This panel closes the rear of an earthed 3U electronics case. Positions are (x from the case's middle, z up from under its floor), in mm; the outer face is y = 660.
- Space: 428.2 between side walls, z 1.2 to 128.3.
- M3 screws at y 650: from above at x 0 and ±200, from below at ±120.
- AC socket (100, 54): opening 70×18, screws 82 apart. Level with it, a box's 8 mm guide pins 110 apart and M4 screws 212 apart; pull 100 N.
- DC socket (−55, 108): 34×18, screws 46 apart; cable plug's M3 screws 66 apart.
- Card (−163, 107): 58×26, screws 78 apart; its cage's likewise, 10 higher.
- Ports, bottoms at z 10.8: 14×13 at x −104, 33×14 at −137, 27×13.5 at −177.
- M5 earth stud (185, 54).
- Box's air openings: x 12 to 188, 24 high, at z 29, 81, 112.
- Air 34 l/s; no 12 mm finger.

The panel has to earth, hold threads and let air out, so I make it from 1.2 mm DC01 steel, turret punched, bent and powder coated, with threads and earth point masked.

Four flanges, 16 mm deep, point into the case. The top and bottom ones put metal under the cover and floor screws, 10 mm in from the face. The panel is 427.2 mm wide, which leaves 0.5 mm a side for the powder. Threads are collars drawn from the sheet: 2.3 mm long for M3 and 2.5 mm for the box's M4 screws, enough for a 100 N pull.

The guide pins get 8.6 mm holes, 0.3 mm clear all round. Sockets take flush screws.

Most of the remaining space goes to air: 616 square holes of 4.8 mm at 6.3 mm pitch, three fields of them facing the box's openings. They add up to 14,200 mm², so 34 l/s leaves at about 2.4 m/s, and a finger stays out.

The model, in CadQuery:

```python
"""Power rear panel."""

from math import sqrt
import cadquery as cq

WIDTH, HEIGHT, DEPTH = 433, 129.5, 660  # passes the 450 opening of an EIA-310 rack; with its feet within 3U
T, BEND_R = 1.2, 1.2  # all sheet
BEND = T + BEND_R
MID = HEIGHT / 2
INNER = WIDTH - 4 * T
PANEL_FLANGE = 16
CLEAR = {3: 3.4, 4: 4.5, 5: 5.5}  # clearance holes
COLLAR = {3: 1.1, 4: 1.3, 5: 1.5}  # height of drawn and tapped collars
FLUSH_HEAD = 5  # undercut head
VENT, VENT_PITCH = 4.8, 6.3
THIN_BOARD = 1.6
STANDOFF_H = 10
CONTROL_AT = (-144, DEPTH - T - 1 - 60)
USB_X, SERIAL_X, SIGNAL_X = 40, 7, -33  # ports on the control board's rear edge
CARD_AT = (-163, 107)
CARD_PITCH = 78
CARD_W = 58
CARD_H = 26
DC_AT, AC_AT, DC_W, AC_W, JACK_PITCH = (-55, 108), (100, 54), 30, 66, 66  # width of the plugs' noses
BOX_X = 100
BOX_W = 198
BOX_EAR = 15
BOX_EAR_X = (BOX_W + BOX_EAR - 1) / 2
BOX_VENTS = [(BOX_X, z, 28, 4) for z in (29, 81, 112)]
PIN_D = 8
PIN_PITCH = 110
UP, DOWN, LEFT, RIGHT, FRONT = (0, 0, 1), (0, 0, -1), (-1, 0, 0), (1, 0, 0), (0, -1, 0)

# Sheet faces on the side of the screws' heads, with normals into the case
REAR = cq.Plane((0, DEPTH, 0), RIGHT, FRONT)
TOP = cq.Plane((0, DEPTH - 10, HEIGHT - T), RIGHT, DOWN)
BOTTOM = cq.Plane((0, DEPTH - 10, T), RIGHT, UP)


def pair(place, pitch):
    x, z = place
    return [(x + s * pitch / 2, z) for s in (-1, 1)]


TOP_SCREWS = [(x, 0) for x in (-200, 0, 200)]  # they take the pull of the bypass box
BOTTOM_SCREWS = [(x, 0) for x in (-120, 120)]
POWER_PANEL_EARTH = (185, 54)
CAGE_SCREWS = pair((CARD_AT[0], CARD_AT[1] + 10), CARD_PITCH)
BOX_SCREWS = pair(AC_AT, 2 * BOX_EAR_X)


def flange(corner, out, up, length, height):
    """A bend and its leg, from the middle of the outer corner: the sheet arrives along out, and turns toward up."""
    c = sqrt(0.5)
    return (
        cq.Workplane(cq.Plane(corner, out, cq.Vector(out).cross(cq.Vector(up))))
        .moveTo(-BEND, 0)
        .threePointArc((-BEND + BEND * c, BEND - BEND * c), (0, BEND))
        .lineTo(0, height)
        .lineTo(-T, height)
        .lineTo(-T, BEND)
        .threePointArc((-BEND + BEND_R * c, BEND - BEND_R * c), (-BEND, T))
        .close()
        .extrude(length / 2, both=True)
    )


def holes(body, places, d):
    return body.cut(cq.Workplane(REAR).pushPoints(places).circle(d / 2).extrude(T))


def windows(body, places, w, h):
    return body.cut(cq.Workplane(REAR).pushPoints(places).rect(w, h).extrude(T))


def countersinks(body, places):
    return (
        body.copyWorkplane(cq.Workplane("ZX", origin=(0, DEPTH, 0)))
        .pushPoints([(z, x) for x, z in places])
        .cskHole(CLEAR[3], FLUSH_HEAD, 90, depth=T)
    )


def collars(body, plane, places, m):
    """Tapped collars, drawn out on the side away from the screw's head."""
    drawn = cq.Workplane(plane).workplane(offset=T).pushPoints(places).circle((m + T) / 2).extrude(COLLAR[m])
    bores = cq.Workplane(plane).pushPoints(places).circle(m / 2).extrude(T + COLLAR[m])
    return body.union(drawn).cut(bores)


def vents(body, fields):
    """Fields of square holes (x, z of the middle, columns, rows) in the panel."""
    for x, z, columns, rows in fields:
        body = body.cut(
            cq.Workplane("XZ", origin=(x, DEPTH, z))
            .rarray(VENT_PITCH, VENT_PITCH, columns, rows)
            .rect(VENT, VENT)
            .extrude(T)
        )
    return body


def connector_seat(body, place, w):
    body = windows(body, [place], w + 4, 18)
    return countersinks(body, pair(place, w + 16))


def panel(y, inward, sides, width=INNER):
    """An upright panel that fills the case, with flanges at top and bottom and, as long as sides, at its ends."""
    body = cq.Workplane("XY").box(width - 2 * BEND, T, HEIGHT - 2 * T - 2 * BEND).translate((0, y + inward[1] * T / 2, MID))
    for way, z in ((DOWN, T), (UP, HEIGHT - T)):
        body = body.union(flange((0, y, z), way, inward, width - 2 * BEND - 2, PANEL_FLANGE))
    for side in (LEFT, RIGHT):
        body = body.union(flange((side[0] * width / 2, y, MID), side, inward, sides, PANEL_FLANGE))
    return body


def rear_panel():
    body = panel(DEPTH, FRONT, HEIGHT - 2 * T - 2 * BEND - 2, INNER - 1)  # leaves room for the powder
    body = collars(body, TOP, TOP_SCREWS, 3)
    return collars(body, BOTTOM, BOTTOM_SCREWS, 3)


part = rear_panel()
part = connector_seat(part, AC_AT, AC_W)
part = connector_seat(part, DC_AT, DC_W)
part = collars(part, REAR, pair(DC_AT, JACK_PITCH), 3)
part = collars(part, REAR, BOX_SCREWS, 4)
part = holes(part, pair(AC_AT, PIN_PITCH), PIN_D + 0.6)
part = holes(part, [POWER_PANEL_EARTH], 5)
part = windows(part, [CARD_AT], CARD_W + 2, CARD_H + 2)
part = holes(part, pair(CARD_AT, CARD_PITCH), CLEAR[3])
part = countersinks(part, CAGE_SCREWS)
for x, w, h in ((USB_X, 14, 13), (SERIAL_X, 33, 14), (SIGNAL_X, 27, 13.5)):  # USB type B, DE-9, 3.81 mm terminal plug
    part = windows(part, [(CONTROL_AT[0] + x, STANDOFF_H + THIN_BOARD + h / 2 - 0.8)], w, h)
part = vents(part, [(-110, 58, 30, 8), (-47, 19, 10, 4), *BOX_VENTS])

result = part
```
